The moving end of a drag chain has to travel with a lift carriage, and this part carries it. The datum is the carriage's front face at its middle height, on its outer side. A shelf in front, flush with that side, has two M3 threads 4.5 mm forward, 20.5 and 28 mm up. The carriage runs 40 mm back from the datum. On its side sits a switch flag that reaches 14 mm above and below the middle; it must stay free. So must the ball nut's grease nipple just above the carriage: 34 to 41 mm up and about 30 mm behind the datum, it sticks out 9 mm past that side. The chain's end needs a flat face looking back, 43 mm behind the datum, with two M3 screws 10 mm apart, their middle 26.5 mm out and 42 mm up. It lifts only a few newtons of chain and leads, at 255 mm/s. One for each stage, 200 a year.

The hanger has to pass the carriage without touching the flag, so its strip starts 16 mm up, 2 mm above the flag's edge. The strip is 16.5 mm high and runs back along the carriage's side. One bend then turns it outward into a plate whose rear face is 43 mm behind the datum. The plate rises to 48.5 mm, which leaves 6.5 mm over the chain's screws. The strip stops at 32.5 mm, 1.5 mm under the grease nipple, and above that height the plate starts only 11 mm out.

I cut it from 3 mm S235 and powder coat it. Both shelf screws sit at one end, close together, and the chain hangs about 47 mm behind them, so thin sheet would twist. The 3 mm also give an M3 thread six turns, so the chain's screws go straight into the plate and need no nuts. The shelf's screws pass through plain 3.4 mm holes.

The model, in CadQuery:

```python
"""Chain hanger."""

import cadquery as cq

SPAN = 432  # between the base modules
UPRIGHT_L = 280
BASE_CAR = 226.5  # each carriage's middle, from its motor's flange
LIFT_CAR = 178
AXIS = 50  # height of the screw's axis
PLATE_T = 8  # motor plate and end plate
CLEAR = {3: 3.4, 4: 4.5, 5: 5.5, 6: 6.6}
CAR_W = 48
CAR_H = 40
CAR_TOP = AXIS + CAR_H / 2
FOOT_T = 8
FOOT_BACK = 26.5  # the leg's face, behind the carriage's middle
SHELF_SIDE_HOLES, SHELF_SIDE_Y = (20.5, 28), -4.5  # for the chain hanger
UPRIGHT_Y = BASE_CAR + FOOT_BACK
UPRIGHT_Z = CAR_TOP + FOOT_T + 2 * PLATE_T + UPRIGHT_L
LIFT_Y, LIFT_Z = UPRIGHT_Y - CAR_TOP, UPRIGHT_Z - LIFT_CAR
THICK_SHEET = 3  # chain hanger and socket bracket
SHEET_R = 2.5  # outer corners
HANGER_START, HANGER_LOW, HANGER_STRIP = -9.5, 16, 16.5  # its strip on the shelf, above the flag
HANGER_STEP, HANGER_W, HANGER_H = 11, 42, 32.5  # its plate
LINK_H = 20
END_HOLE, END_HOLES = 24, 10  # its two screws: from the pin, and apart
LIFT_X = 266.5  # the lift chain hangs in this one plane
LIFT_END = (236, 262)

HANGER_FACE = LIFT_END[0] - LINK_H / 2 - LIFT_Y
HANGER_HOLES = [(LIFT_X - SPAN / 2 - CAR_W / 2 + side * END_HOLES / 2, LIFT_END[1] - END_HOLE - LIFT_Z) for side in (-1, 1)]


def make_chain_hanger():
    """On the right shelf's side, from the lift carriage's face and middle; it carries the lift chain's moving end."""
    bend = 2 * THICK_SHEET  # outer radius
    strip = (
        cq.Workplane("XY", origin=(0, 0, HANGER_LOW))
        .moveTo(0, HANGER_START)
        .lineTo(0, HANGER_FACE - bend)
        .tangentArcPoint((bend, HANGER_FACE), relative=False)
        .lineTo(HANGER_W, HANGER_FACE)
        .lineTo(HANGER_W, HANGER_FACE - THICK_SHEET)
        .lineTo(bend, HANGER_FACE - THICK_SHEET)
        .tangentArcPoint((THICK_SHEET, HANGER_FACE - bend), relative=False)
        .lineTo(THICK_SHEET, HANGER_START)
        .close()
        .extrude(HANGER_STRIP)
    )
    face = cq.Workplane("XZ", origin=(0, HANGER_FACE, 0))
    plate = (
        face.moveTo(HANGER_STEP, HANGER_LOW)
        .rect(HANGER_W - HANGER_STEP, HANGER_H, centered=False)
        .extrude(THICK_SHEET)
        .edges("|Y and >Z")
        .fillet(SHEET_R)
    )
    shelf_holes = (
        cq.Workplane("YZ")
        .pushPoints([(SHELF_SIDE_Y, z) for z in SHELF_SIDE_HOLES])
        .circle(CLEAR[3] / 2)
        .extrude(THICK_SHEET)
    )
    chain_holes = face.pushPoints(HANGER_HOLES).circle(3 / 2).extrude(THICK_SHEET)
    return strip.union(plate).cut(shelf_holes).cut(chain_holes)


result = make_chain_hanger()
```
